Under the 2 mm sheet cover of a cutting carriage, a clutch cam hangs on an 8 mm shaft that a hand knob turns. Please design the support for that shaft. Datum: the shaft axis and the cover's underside.

The cover has a 10.5 mm hole on the axis and two 4.5 mm holes, 16 mm either side. The shaft runs in a bronze bush, 10 mm outside and 15 mm long. The bush must end 1 mm above the cover's top, where the knob rides on it. The cam's upper face turns 12.2 mm below the cover's underside. From it stands a 4 mm pin, 4 mm high, 9 mm off the axis. Its quarter turn must lie 45 degrees either side of the line from the axis to the small hole nearer the torch.

The knob must stop after exactly a quarter turn, at both ends. The cam pushes sideways with up to 53 N, and turning it takes about 0.5 N m. Room is 50 × 35 mm. 400 a year.

One block can hold the bush, fix to the cover and stop the cam. It is aluminium, 42 × 28 × 12 mm, milled with all holes and the groove in one set-up, so that they share one zero.

At 12 mm thick, the block ends 0.2 mm above the cam. The 15 mm bush, set flush below, passes the 2 mm cover and ends 1 mm proud. Its seat is a reamed 10 mm through hole. Two M4 threads 16 mm either side take screws from above, so the cover needs no nuts.

The stop is an arc groove in the lower face at 9 mm radius, 4.5 mm wide and 4.5 mm deep. The pin reaches 3.8 mm into it. The arc is shortened by the pin's play, so the pin swings exactly 90 degrees. At 0.5 N m the pin presses on the groove's end with about 55 N, which aluminium takes easily. A hand can force the knob on against the stop with some 3 N m. That makes 333 N, or about 25 N/mm² on the 4 × 3.4 mm where the pin bears, still far below the yield of aluminium.

The model, in CadQuery:

```python
"""Cam bracket. The origin is on the shaft axis in the block's lower face, 12 mm below the cover's underside; Z points up to the cover, X toward the torch."""

from math import cos, degrees, radians, sin
import cadquery as cq

LEAD = 0.5  # lead-in chamfer
DOWEL_D = 4
CAM_PIN_R = 9
CAM_PIN_ANGLE = 45
CLUTCH_TURN = 90
CAM_BLOCK = (42, 28, 12)
CAM_BUSH = 10
CAM_SCREW = 4
CAM_SCREW_X = 16
STOP_GROOVE = 4.5


def polar(radius, angle):
    return radius * cos(radians(angle)), radius * sin(radians(angle))


def stop_groove(radius, middle, sweep):
    """An arc groove in which a dowel swings through that angle."""
    lost = 2 * degrees((STOP_GROOVE - DOWEL_D) / 2 / radius)
    start = middle - (sweep - lost) / 2
    end = middle + (sweep - lost) / 2
    inner = radius - STOP_GROOVE / 2
    outer = radius + STOP_GROOVE / 2
    return (
        cq.Workplane("XY")
        .moveTo(*polar(inner, start))
        .threePointArc(polar(inner, middle), polar(inner, end))
        .tangentArcPoint(polar(outer, end), relative=False)
        .threePointArc(polar(outer, middle), polar(outer, start))
        .tangentArcPoint(polar(inner, start), relative=False)
        .close()
        .extrude(STOP_GROOVE)
    )


def cam_groove():
    return stop_groove(CAM_PIN_R, CAM_PIN_ANGLE - CLUTCH_TURN / 2, CLUTCH_TURN)


bracket = (
    cq.Workplane("XY")
    .box(*CAM_BLOCK, centered=(True, True, False))
    .edges("|Z")
    .fillet(4)
    .faces("<Z")
    .workplane(origin=(0, 0, 0))
    .cskHole(CAM_BUSH, CAM_BUSH + 2 * LEAD, 90)
    .faces("<Z")
    .workplane(origin=(0, 0, 0))
    .pushPoints([(-CAM_SCREW_X, 0), (CAM_SCREW_X, 0)])
    .cskHole(CAM_SCREW, CAM_SCREW + 0.6, 90)
    .cut(cam_groove())
)

result = bracket
```
